This cover leads from a robot's round base up to its smaller flat deck. Datum: the base's axis at floor level, x toward the mast.

At 295 mm height the outside must match a 420 mm round drum. At 434 mm it ends in an open rim that carries a bezel: front edge at x = -79, sides at y = ±121, front corners of 42 mm radius. Toward the mast it meets another cover along a line that, seen from the side, rises from x = 98 at 308 mm to x = 39 at 434; below 308 it is upright.

Four tabs on the frame take M3 screws at 306 mm height, pointing at the axis, at 24.5, 155.5, -65.5 and -114.5 degrees from the rear (-y) toward the mast. Inside, a frame plate of 205 mm radius ends at 301 mm, and antenna holders reach y = ±105 at 428 mm.

It is seen from all sides and gets knocked by trolleys. A separate support carries most of the deck's load. 150 a year.

The shape is a wide, shallow hood with double curves, and 150 a year won't pay for a steel mould. Vacuum-formed ABS with a 3 mm wall suits it: tough against trolleys and easy to paint. The sheet starts at 5 mm, since it thins as it stretches from the foot's 0.14 m² to about 0.24 m² of hood, closed top included: 5 x 0.14 / 0.24 leaves 2.9 mm on average.

It is formed upright, wide end down, and every wall leans so that it leaves the form. The upright band at the foot, 21 mm high, narrows by 1.1 mm in radius, or 3 degrees. The edge between band and slope is blended over 4 mm each way, so the sheet isn't drawn over a sharp corner.

Deck opening and mast seam are routed after forming. The cone stops 1 mm short of the seam line, which takes up shrinkage and trimming error between two formed covers.

Four 3.4 mm holes in the band take the screws. They sit low, where the frame's tabs back the sheet. Inside, the band clears the frame plate by more than 1 mm.

The part in CadQuery (millimetres):

```python
"""Cone."""

import math
import cadquery as cq

BASE_R = 210
WALL = 3  # of all shells
SLIT_Z = 273
BAND_Z = 295
CONE_Z = 316
DECK_Z = 434
SEAM_Z = 960
BAND_DRAFT = 1.1  # the band narrows upward to leave its tool
CREASE_ROUND = 4  # each side of the edge between band and cone
DECK_X, DECK_HALF, DECK_CORNER = -79, 121, 42
FACE_X, SWEEP_R = 113, 74  # the flat face of the mast, and the curve in which the deck sweeps up into it
MAST_BACK, MAST_FULL, MAST_POWER = 191, 90, 2.8
SPLIT_X, SPLIT_LEAN, SPLIT_KNEE_Z = FACE_X - SWEEP_R, 25, 308  # the seam between cone and mast base
SPLIT_GAP = 1  # takes up the shells' shrinkage and trimming
CONE_R = BASE_R - BAND_DRAFT
ROWS = [
    (CONE_Z, -CONE_R, CONE_R, CONE_R, CONE_R, 2),
    (375, -144, 122, 163, 208, 2.25),
    (DECK_Z, DECK_X, DECK_CORNER, DECK_HALF, 205, 2.6),
    (470, -52, DECK_CORNER, 109, 203, 2.7),
    (510, -46, DECK_CORNER, 102, 201, MAST_POWER),
    (600, -46, DECK_CORNER, 94, 198, MAST_POWER),
    (760, -46, DECK_CORNER, MAST_FULL, 193, MAST_POWER),
    (900, -46, DECK_CORNER, MAST_FULL, MAST_BACK, MAST_POWER),
    (SEAM_Z, -46, DECK_CORNER, MAST_FULL, MAST_BACK, MAST_POWER),
]
SECTIONS, SECTION_POINTS = 36, 24
BAND_SCREW_Z, BAND_SCREWS = 306, (24.5, 155.5, -65.5, -114.5)  # degrees from the rear (-y) toward the mast
CLEAR = {3: 3.4, 4: 4.5, 5: 5.5, 6: 6.6, 8: 9}  # ISO 273 clearance holes


def row_at(z):
    """The section's sizes at any height, on curves through ROWS that never overshoot."""
    rates = [[(v - u) / (b[0] - a[0]) for u, v in zip(a, b)] for a, b in zip(ROWS, ROWS[1:])]
    slopes = [rates[0], *([2 * p * q / (p + q) if p * q > 0 else 0 for p, q in zip(a, b)] for a, b in zip(rates, rates[1:])), rates[-1]]
    k = min(max(sum(row[0] <= z for row in ROWS) - 1, 0), len(ROWS) - 2)
    h = ROWS[k + 1][0] - ROWS[k][0]
    t = (z - ROWS[k][0]) / h
    return [(1 + 2 * t) * (1 - t) ** 2 * a + t * (1 - t) ** 2 * h * p + t * t * (3 - 2 * t) * b + t * t * (t - 1) * h * q for a, b, p, q in zip(ROWS[k], ROWS[k + 1], slopes[k], slopes[k + 1])]


def spaced(fine, count):
    """Points at even steps along a fine polyline."""
    run = [0]
    for a, b in zip(fine, fine[1:]):
        run.append(run[-1] + (b - a).Length)
    points = [fine[0]]
    for k in range(1, count):
        s = run[-1] * k / count
        i = sum(r <= s for r in run) - 1
        points.append(fine[i] + (fine[i + 1] - fine[i]) * ((s - run[i]) / (run[i + 1] - run[i])))
    return [*points, fine[-1]]


def half_outline(row):
    z, front, corner, half, back, power = row
    quarter = [k * math.pi / 400 for k in range(201)]
    nose = [cq.Vector(front + corner * (1 - math.cos(a)), half - corner * (1 - math.sin(a)), z) for a in quarter]
    tail = [cq.Vector(back * math.sin(a) ** (2 / power), half * math.cos(a) ** (2 / power), z) for a in quarter[:-1]]
    return spaced([cq.Vector(front, 0, z), *nose, *tail, cq.Vector(back, 0, z)], SECTION_POINTS)


def ring_points(z, wall=0):
    """Points round the section at z, or round the room that lies one wall inside the sloping skin."""
    here, above = (points + [cq.Vector(p.x, -p.y, p.z) for p in points[-2:0:-1]] for points in (half_outline(row_at(z)), half_outline(row_at(z + 1))))
    inward = [(here[(k + 1) % len(here)] - here[k - 1]).normalized().cross(cq.Vector(0, 0, 1)) for k in range(len(here))]
    return [p + n * (wall * math.hypot(1, (q - p).dot(n))) for p, q, n in zip(here, above, inward)]


def ring(points):
    return cq.Wire.assembleEdges([cq.Edge.makeSpline(points, periodic=True, parameters=list(range(len(points) + 1)))])


def round_points(r, z):
    return [cq.Vector(p.x * r / CONE_R, p.y * r / CONE_R, z) for p in ring_points(CONE_Z)]


def band_r(z):
    return BASE_R - BAND_DRAFT * (z - BAND_Z) / (CONE_Z - BAND_Z)


def skin(wall=0, past=0):
    """Band, cone and mast base as one body; with a wall, the room inside. It runs on by past at both ends."""
    low, crease = (round_points(band_r(z) - wall, z) for z in (CONE_Z - CREASE_ROUND, CONE_Z - 0.42 * wall))
    start = CONE_Z + CREASE_ROUND - 0.5 * wall
    high = ring_points(start, wall)
    band = cq.Solid.makeLoft([ring(round_points(band_r(BAND_Z - past) - wall, BAND_Z - past)), ring(low)], True)
    blend = cq.Solid.makeLoft([ring([a * (1 - t) ** 2 + b * (2 * t * (1 - t)) + c * t**2 for a, b, c in zip(low, crease, high)]) for t in (0, 0.33, 0.67, 1)])
    body = cq.Solid.makeLoft([ring(high), *(ring(ring_points(CONE_Z + (SEAM_Z - CONE_Z) * k / SECTIONS, wall)) for k in range(1, SECTIONS + 1))])
    parts = [blend, band]
    if past:
        top = cq.Workplane(body).faces(">Z").val()
        parts.append(cq.Solid.extrudeLinear(top, cq.Vector(0, 0, past)))
    return body.fuse(*parts)


def split_x(z):
    return SPLIT_X + (DECK_Z - max(z, SPLIT_KNEE_Z)) * math.tan(math.radians(SPLIT_LEAN))


def make_cone():
    side = (
        cq.Workplane("XZ")
        .polyline([
            (-2 * BASE_R, SLIT_Z),
            (split_x(SLIT_Z) - SPLIT_GAP, SLIT_Z),
            (split_x(SPLIT_KNEE_Z) - SPLIT_GAP, SPLIT_KNEE_Z),
            (SPLIT_X - SPLIT_GAP, DECK_Z),
            (-2 * BASE_R, DECK_Z),
        ])
        .close()
        .extrude(2 * BASE_R, both=True)
    )
    cone = cq.Workplane(skin()).cut(cq.Workplane(skin(WALL, 10))).intersect(side)
    screw = cq.Workplane("XZ", origin=(0, -BASE_R - 1, BAND_SCREW_Z)).circle(CLEAR[3] / 2).extrude(-2 * WALL)
    for angle in BAND_SCREWS:
        cone = cone.cut(screw.rotate((0, 0, 0), (0, 0, 1), angle))
    return cone


result = make_cone()
```
